- A laser scanner looks out of a vehicle's end face through a long level slit. This part closes off the inside of the body behind one half of that slit.
- Datum: slit centre, on the inner face of the 2 mm steel face sheet; x along the slit, depth measured inward.
- Slit: 44 high, reaching to x = 620. The flat of the face sheet ends at x = 626.
- Scanner head: 60 in diameter, on x = 0, its axis 31 deep. It must stay free up to x = 42.
- Nothing may cut the scanner's view to the slit's far end.
- It is fixed to the face sheet from inside and painted with it.
- No load except a hand or a broom.
- 160 a year.

View decides the depth. The scanner's axis lies 31 behind the sheet, so a back wall nearer than that would stand in its beam. The wall's front face is put at 34, which leaves 3. The beam is then limited by the slit's end, at the sheet's outer face: atan(33 / 620) is 3.0 degrees lost at each side, and about 174 are left.

The form is a plain U, folded from 2 mm DC01, the same kind of sheet as the face, so it takes small TIG stitches and the same powder. Inside it is 44 high and flush with the slit's edges, so no ledge collects lint.

Each liner is 584 long, from x = 42 to 626. The same piece serves left and right.

The model, in CadQuery:

```python
"""Slit liner. Its origin is the middle of its length, 334 along x from the slit's centre; y runs across the slit, and z is the depth inward."""

import cadquery as cq

SKIN_T = 2
SKIN_BEND = 2
FLAT_END = 626
SLIT_H = 44
SLIT_DEPTH = 36
SLIT_GAP = 42

length = FLAT_END - SLIT_GAP

inside = (
    cq.Workplane("XY")
    .box(length, SLIT_H, SLIT_DEPTH - SKIN_T, centered=(True, True, False))
    .edges("|X and >Z")
    .fillet(SKIN_BEND)
)

result = (
    cq.Workplane("XY")
    .box(length, SLIT_H + 2 * SKIN_T, SLIT_DEPTH, centered=(True, True, False))
    .edges("|X and >Z")
    .fillet(SKIN_BEND + SKIN_T)
    .cut(inside)
)
```
